To IP65 and from -10 to 60 °C, this cover closes the plain end, the left one seen from the front, of a sensor's aluminium housing, 32 mm deep and 20 mm high with a bowed front, against a flat gasket that is 0.8 mm thick when squeezed. Taking y forward from the housing's back and z up from its underside, the M2.5 screws are at y = 5 and 27, z = 2.8 and 17.2, in bosses of 2.8 mm radius; the inner floor is at z = 2, and a round channel of 4.4 mm opens at (18, 15.4). A sensor wire starts 2.2 mm inside the housing's end and must not be touched. We need 1,000 a year.

The cover only has to press evenly on a gasket and sit true to the housing's edge. A plate 3 mm thick in glass-filled nylon is stiff enough between four screws and can't corrode. Moulding gives it the locating features in the same shot, and all of them point one way, so the tool needs no slides.

Two features find the housing. A rib 15.8 mm long stands 0.15 mm above the floor and fits between the lower bosses with 0.3 mm at each end. A 4.1 mm peg enters the 4.4 mm channel. Together they stop the cover from shifting or turning while the screws go in.

Both are 2.5 mm long. Less the gasket, they reach 1.7 mm into the housing, which leaves 0.5 mm to the wire. The screw holes are 2.8 mm, and the outer edge has a 0.3 mm bevel.

The model, in build123d:

```python
"""Blind cover. Its inner face lies on x = 0, and x runs into the housing.
The housing's back is at y = -22, with its front toward -y, and its underside at z = 5."""

from build123d import *

SIDES = (-1, 1)
BARREL_W = 44
GROOVE_Z = 15
ENCODER_BACK, ENCODER_EDGE, ENCODER_FRONT, ENCODER_H, ENCODER_WALL = -BARREL_W / 2, -52, -54, 20, 2
ENCODER_LOW, ENCODER_TOP = GROOVE_Z - ENCODER_H / 2, GROOVE_Z + ENCODER_H / 2
LID_T = 3
LID_HOLE = 2.8
LID_PILOT_L = 2.5
LID_SCREWS = [(y, GROOVE_Z + s * 7.2) for y in (-27, -49) for s in SIDES]
GUIDE_AT = (-40, 20.4)
CHANNEL_D = 4.4
UP = (Align.CENTER, Align.CENTER, Align.MIN)


def outline(points):
    """A face through (u, v) corners; a third number rounds that corner."""
    with BuildSketch() as sketch:
        with BuildLine():
            Polyline(*[p[:2] for p in points], close=True)
        make_face()
        for u, v, *radius in points:
            if radius:
                fillet(sketch.vertices().sort_by_distance((u, v, 0))[0], radius[0])
    face = sketch.face()
    return face if face.normal_at().Z > 0 else -face


def box(u0, u1, v0, v1, *radius):
    return outline([(u0, v0, *radius), (u1, v0, *radius), (u1, v1, *radius), (u0, v1, *radius)])


def facing(point, way):
    """The place whose z axis points that way."""
    return Location(Plane(origin=point, x_dir=(0, 1, 0) if way[0] else (1, 0, 0), z_dir=way))


def encoder_outline():
    with BuildSketch() as face:
        with BuildLine():
            Polyline((ENCODER_EDGE, ENCODER_LOW), (ENCODER_BACK, ENCODER_LOW), (ENCODER_BACK, ENCODER_TOP), (ENCODER_EDGE, ENCODER_TOP))
            ThreePointArc((ENCODER_EDGE, ENCODER_TOP), (ENCODER_FRONT, GROOVE_Z), (ENCODER_EDGE, ENCODER_LOW))
        make_face()
        fillet(face.vertices().group_by(Axis.X)[-1], 1.5)
        fillet(face.vertices().group_by(Axis.X)[0], 2)
    return face.face()


side = -1

floor = ENCODER_LOW + ENCODER_WALL + 0.15
with BuildPart() as lid:
    extrude(Plane.YZ * encoder_outline(), LID_T, dir=(side, 0, 0))
    chamfer(lid.faces().sort_by(Axis.X)[-1 if side > 0 else 0].edges(), 0.3)
    extrude(Plane.YZ * box(-45.9, -30.1, floor, floor + 1.5), LID_PILOT_L, dir=(-side, 0, 0))
    with Locations(facing((0, *GUIDE_AT), (-side, 0, 0))):
        Cylinder(CHANNEL_D / 2 - 0.15, LID_PILOT_L, align=UP)
    with Locations(*[facing((0, *at), (side, 0, 0)) for at in LID_SCREWS]):
        Cylinder(LID_HOLE / 2, LID_T, align=UP, mode=Mode.SUBTRACT)

result = lid.part
```
